A sheet deck carries the controller and signal board of a power cabinet. Datum: on top, at mid-width, at the rear face of its front fold, which lies against the partitions' fronts; x right, depth back, in mm.

- Side plates 531 apart; 3 mm rivets 7 down, at depths 60, 200, 330.
- Partitions 1.5 thick below, at x -133, 0, 133: hooks come up at depths 170 and 225. A plate above at x -133 hooks down at 100 and 265. Hooks are 13 long and slide 5 forward to lock.
- M3 screws into the partitions' fronts at x -140.5, -7.5, 125.5, 7 down.
- The controller, centred at x -199.5, must stop with its tail at 289 against a 100 N push. Its underside has a keyway, 5 wide and 8.5 high, 20 left of centre, from depth 110 to the tail. Other units must not go in.
- Board standoffs, M3: x -153.5 and -20.5 at 310; -240, -140 and -100 at 360.
- 2,000 a year.

The deck is 1.2 mm galvanised DX51D, punched on the turret and folded down on all four sides: 11 mm at the front, 12 mm elsewhere. The folds stiffen it and give the screws and rivets their faces.

The controller's stops cost no extra parts. Two tabs, 20 mm wide, are lanced up at depth 289. Each takes 50 N; at the tip of its 7.4 mm height that is 50 x 7.4 / 4.8 = 77 MPa at the root. The same lance, turned lengthwise, makes a fin in line with the keyway, at depths 120 to 140. A unit without that keyway hits the fin 169 mm before its end position, well short of any connector.

The hook slots are 14 x 1.9 mm, so a 13 mm hook drops in and slides forward with 0.2 mm at each side. All three partition lines get the same four slots, though the plate above uses only one line. Five 4.2 mm holes take pressed-in board standoffs.

The model, in FreeCAD:

```python
"""Top deck."""

import FreeCAD as App
import Part
from FreeCAD import Vector

T = 1.5
SKIN = 1.2
SIDES = (-1, 1)
BAY = 133
DECK_END = 372
BAYS = [(k - 1.5) * BAY for k in range(4)]
PARTITIONS = [-BAY, 0, BAY]
SHELF = 265.5
RECESS = 24
LIP = 11
DECK_FLANGE = 12
LIP_SCREW_X, LIP_SCREW_DROP = -7.5, 7
DECK_RIVETS, DECK_RIVET_DROP = (60, 200, 330), 7
FOOT_HOOKS = (100, 265)
HEAD_HOOKS = (170, 225)
STOP_X, STOP_W, STOP_L = 41, 20, 8          # lanced module stops
KEY_Y = 130
CONTROLLER_KEY = -20
MODULE_END = 289
BOARD_W = 520
BOARD_HOLES = [(x + 46, 310) for x in BAYS] + [(s * x, 360) for s in SIDES for x in (100, 140, 240)]
SIGNAL_X = (-BOARD_W / 2, -10)              # the signal board's ends
SIGNAL_HOLES = [(x, y) for x, y in BOARD_HOLES if x < SIGNAL_X[1]]


def channel(origin, across, start, end, start_leg, end_leg, run):
    """A square-cornered sheet channel, open downwards."""
    profile = [
        (start, -start_leg), (start, 0), (end, 0), (end, -end_leg),
        (end - SKIN, -end_leg), (end - SKIN, -SKIN),
        (start + SKIN, -SKIN), (start + SKIN, -start_leg),
    ]
    points = [origin + across * u + Vector(0, 0, z) for u, z in profile]
    return Part.Face(Part.makePolygon(points + points[:1])).extrude(run)


def round_edges(shape, along, z, radius):
    """Fillet the edges that run in one direction at one height."""
    edges = [
        e for e in shape.Edges
        if e.tangentAt(e.FirstParameter).cross(along).Length < 1e-6
        and abs(e.CenterOfMass.z - z) < 1e-6
    ]
    return shape.makeFillet(radius, edges)


def block(x, y, width, length, bottom, top):
    """An upright block, centred on x and y."""
    return Part.makeBox(width, length, top - bottom,
                        Vector(x - width / 2, y - length / 2, bottom))


def stops(bays):
    """The middles of the lances that end a module's travel."""
    return [(x + s * STOP_X, MODULE_END + (SKIN + STOP_L) / 2) for x in bays for s in SIDES]


def keys(bays, key_x):
    """The middles of the same lances, turned lengthwise as keys."""
    return [(x + key_x - STOP_L / 2, KEY_Y) for x in bays]


bays = BAYS[:1]
key_x = CONTROLLER_KEY
standoffs = SIGNAL_HOLES

edge, tab = SHELF - 2.5 * SKIN, (-SKIN, STOP_L - SKIN / 2)
X, Y, Z = Vector(1, 0, 0), Vector(0, 1, 0), Vector(0, 0, 1)

lengthwise = channel(Vector(-edge, 0, 0), Y, -SKIN, DECK_END, LIP, DECK_FLANGE, X * (2 * edge))
lengthwise = round_edges(lengthwise, X, -SKIN, SKIN)
lengthwise = round_edges(lengthwise, X, 0, 2 * SKIN)

crosswise = channel(Vector(0, DECK_END - 5, 0), X, -SHELF, SHELF,
                    DECK_FLANGE, DECK_FLANGE, Y * -(DECK_END - RECESS - 10))
crosswise = round_edges(crosswise, Y, -SKIN, SKIN)
crosswise = round_edges(crosswise, Y, 0, 2 * SKIN)

deck = lengthwise.fuse(crosswise).removeSplitter()

hooks = [(x, y + 6.8) for x in PARTITIONS for y in FOOT_HOOKS + HEAD_HOOKS]
slots = [block(x, y, T + 0.4, 14, -SKIN, 0) for x, y in hooks]
slots += [block(x, y, STOP_W, STOP_L, -SKIN, 0) for x, y in stops(bays)]
slots += [block(x, y, STOP_L, STOP_W, -SKIN, 0) for x, y in keys(bays, key_x)]
deck = deck.cut(slots)

stop_tabs = [block(x, MODULE_END + SKIN / 2, STOP_W, SKIN, *tab) for x, y in stops(bays)]
key_tabs = [block(x + key_x, KEY_Y, SKIN, STOP_W, *tab) for x in bays]
deck = deck.fuse(stop_tabs + key_tabs).removeSplitter()

standoff_holes = [Part.makeCylinder(4.2 / 2, SKIN, Vector(x, y, -SKIN), Z) for x, y in standoffs]
lip_holes = [
    Part.makeCylinder(3.4 / 2, SKIN, Vector(x + LIP_SCREW_X, -SKIN, -LIP_SCREW_DROP), Y)
    for x in PARTITIONS
]
rivet_holes = [
    Part.makeCylinder(3.2 / 2, 2 * SHELF, Vector(-SHELF, y, -DECK_RIVET_DROP), X)
    for y in DECK_RIVETS
]

result = deck.cut(standoff_holes + lip_holes + rivet_holes).removeSplitter()
Part.show(result)
```
